A micro servo needs a small electric motor to drive its 254:1 gear train, which passes about 63% of the torque including electrical losses. Datum: the motor's front shoulder, on its axis, with the shaft pointing up.

- Output stall torque at least 0.12 N m at 6 V, and 83 rpm at 4.8 V.
- At most 0.65 A when stalled.
- Pocket: 8.1 mm between two flat faces; the other way Ø10.3 at its mouth, narrowing to Ø10.1 at the shoulder. Open from below. A floor pad lies 12.7 mm under the shoulder.
- Centring hole Ø4.01 in a deck 1.1 mm thick above the shoulder.
- Shaft Ø1.0.
- Two supply wires reach it at the lower end, 3.4 mm either side of the axis.
- 200,000 a year.

The motor must stall at 0.12 / (254 x 0.63) = 0.75 mN m or more and run at 83 x 254 = 21,000 rpm. A bought brushed motor of the 10 mm size gives 0.88 mN m at 6 V and 26,000 rpm at 4.8 V, within 0.65 A.

Its steel can is Ø10 and 12 mm long, with two flats 8 mm apart. The flats fit the pocket's narrow way and keep the can from turning, with 0.05 mm on each side.

A Ø4 nose, 0.6 mm high, centres the shaft in the deck without standing through it. The rear bearing is Ø3.4 and 0.5 mm long, which leaves 0.2 mm above the pad. Two small tags at that end take the wires. The bore for the 1 mm shaft runs from the nose through the can and stops at the rear bearing's closed end.

The part in CadQuery (millimetres):

```python
"""Motor."""

import cadquery as cq

EDGE_R = 0.25
LOCATING_PLAY = 0.01
MOTOR_D = 10
MOTOR_FLATS = 8
MOTOR_L = 12
MOTOR_NOSE_D = 4
MOTOR_NOSE_H = 0.6
MOTOR_TAIL_D = 3.4
MOTOR_TAIL_H = 0.5
MOTOR_SHAFT_D = 1
MOTOR_TAG, MOTOR_TAG_Y = (1, 0.2, 0.6), 3.4

front = cq.Workplane("XY")
back = cq.Workplane("XY", origin=(0, 0, -MOTOR_L))

motor = (
    front.circle(MOTOR_D / 2)
    .extrude(-MOTOR_L)
    .intersect(front.rect(MOTOR_FLATS, MOTOR_D + 1).extrude(-MOTOR_L))
    .faces("|Z")
    .edges()
    .fillet(EDGE_R)
)
nose = front.circle(MOTOR_NOSE_D / 2).extrude(MOTOR_NOSE_H)
tail = back.circle(MOTOR_TAIL_D / 2).extrude(-MOTOR_TAIL_H)
tags = (
    back.pushPoints([(0, MOTOR_TAG_Y), (0, -MOTOR_TAG_Y)])
    .rect(MOTOR_TAG[0], MOTOR_TAG[1])
    .extrude(-MOTOR_TAG[2])
)
shaft = back.circle((MOTOR_SHAFT_D + LOCATING_PLAY) / 2).extrude(MOTOR_L + MOTOR_NOSE_H)

result = motor.union(nose).union(tail).union(tags).cut(shaft)
```
